This part carries a servo motor's rotor and is also its output. z runs backward from the motor's mounting face.
- Output: 22 h6, plain, ending at z −55. Loads are 490 N radial at z −27.5, 196 N axial either way, and 23.3 N m, at up to 3,000 rpm.
- A lip seal for 25 mm runs from z −5.7 to 1.3, against gearbox oil.
- Front bearing, bore 25, z 3 to 18, locates the shaft both ways. A 25 × 1.2 circlip is available.
- Rotor core, bore 30, z 24.5 to 71.5, is pressed on from the rear. A tongue in its bore, 3.9 wide and 1.3 high, sets its angle.
- Rear bearing, bore 20, z 75 to 89, floats in its housing.
- An encoder hub, bore 9, rests on a 10 × 16 mm shim whose front face is at z 96. A central M4 screw holds it.
- 20,000 a year.

The output diameter is given, so strength is only checked. Where the 22 mm section ends, at z −9, bending gives 490 × 18.5 / 1,045 = 9 MPa and torsion 11 MPa, about 21 MPa combined. C45 is ample, and it can be hardened where the seal's lip runs. The shaft is turned from bar and ground between 60° centres, so that all seats share one axis.

Diameters fall toward the rear from a 34 mm collar, so core, rear bearing and hub all go on from that end. The collar stops the core. In front, a 31 mm shoulder and a 23.9 mm circlip groove hold the bearing between them. A taper before the seal's seat opens the lip gently.

The core's seat is knurled to 30.06 mm, a 0.06 mm press. The keyway, 4 wide and 1.5 deep, runs out at the rear so that the tongue can enter. The hub's stub is 8 mm long, with an M4 thread inside that ends 9 mm deep.

The model, in FreeCAD:

```python
"""Shaft."""

import math
import FreeCAD as App
import Part
from FreeCAD import Vector

SHAFT_D, SHAFT_OUT, CENTRE_DEPTH = 22, 55, 4.5
FRONT_BEARING, FRONT_BEARING_Z = (25, 33.6, 52, 15), 3  # 6205: bore, inner ring, outside, width
REAR_BEARING = (20, 28.6, 47, 14)
REAR_BEARING_Z = 75
SHAFT_GROOVE = (23.9, 1.3)
SHEET_T = 0.5
SHEETS = 88
STACK_Z = 26
STACK = SHEETS * SHEET_T
STACK_END = STACK_Z + STACK
CORE_D = 30
PLATE_T = 1.5
KEYWAY = (4, 1.5)
STUB_D = 9
STUB_Z = 96
SHAFT_END = 104
STUB_THREAD = 9


def slope(length, degrees):
    return length * math.tan(math.radians(degrees))


def turn(points):
    """Revolves a profile of (radius, z) about z."""
    spots = [Vector(r, 0, z) for r, z in points]
    face = Part.Face(Part.makePolygon(spots + spots[:1]))
    return face.revolve(Vector(0, 0, 0), Vector(0, 0, 1), 360)


def tapped(start, d, pitch, depth):
    """Blind thread: the major diameter to depth, then the core hole, 1.5 pitches on, with the drill's point."""
    core, end = (d - pitch) / 2, depth + 1.5 * pitch + 0.1
    return turn([(0, start - end - slope(core, 31)), (core, start - end), (core, start - depth),
                 (d / 2, start - depth), (d / 2, start), (0, start)])


def shaft_profile(grind=0):
    """Radius and z from the output end to the encoder's; grind is the stock on the journals."""
    out, front, rear = SHAFT_D / 2 + grind, FRONT_BEARING[0] / 2 + 0.005 + grind, REAR_BEARING[0] / 2 + 0.005 + grind
    core, stub, groove, collar = CORE_D / 2 + 0.03, STUB_D / 2 + 0.01 + grind, FRONT_BEARING_Z - SHAFT_GROOVE[1], STACK_Z - PLATE_T
    front_end, rear_end, core_end = FRONT_BEARING_Z + FRONT_BEARING[3], REAR_BEARING_Z + REAR_BEARING[3], STACK_END + PLATE_T
    return [(out - 1, -SHAFT_OUT), (out, 1 - SHAFT_OUT), (out, -9), (front - 1.1, -9), (front, -6.5), (front, groove), (SHAFT_GROOVE[0] / 2, groove), (SHAFT_GROOVE[0] / 2, FRONT_BEARING_Z),
            (front, FRONT_BEARING_Z), (front, front_end), (15.5, front_end), (15.5, front_end + 3), (17, front_end + 4.5), (17, collar), (core, collar), (core, core_end - 0.3),
            (core - 0.5, core_end + 0.5), (13, core_end + 0.5), (13, REAR_BEARING_Z), (rear, REAR_BEARING_Z), (rear, rear_end), (rear - 0.5, rear_end + 1), (7, rear_end + 1), (7, STUB_Z),
            (stub, STUB_Z), (stub, SHAFT_END - 0.6), (stub - 0.3, SHAFT_END)]


keyway_z = STACK_Z - 1.4
keyway_floor = CORE_D / 2 - KEYWAY[1]
keyway = Part.makeBox(KEYWAY[0], CORE_D - keyway_floor, REAR_BEARING_Z - keyway_z,
                      Vector(-KEYWAY[0] / 2, keyway_floor, keyway_z))
corners = [e for e in keyway.Edges
           if e.BoundBox.YLength > 1 and abs(e.CenterOfMass.z - keyway_z) < 0.01]
keyway = keyway.makeFillet(1.6, corners)

centre = slope(CENTRE_DEPTH, 30)
shaft = turn([(0, CENTRE_DEPTH - SHAFT_OUT), (centre, -SHAFT_OUT), *shaft_profile(), (centre, SHAFT_END), (0, SHAFT_END - CENTRE_DEPTH)])  # 60 degree centres; the core's seat is knurled
shaft = shaft.cut(tapped(SHAFT_END, 4, 0.7, STUB_THREAD))
shaft = shaft.cut(keyway)  # takes the tongue in the core's bore

result = shaft
Part.show(result)
```
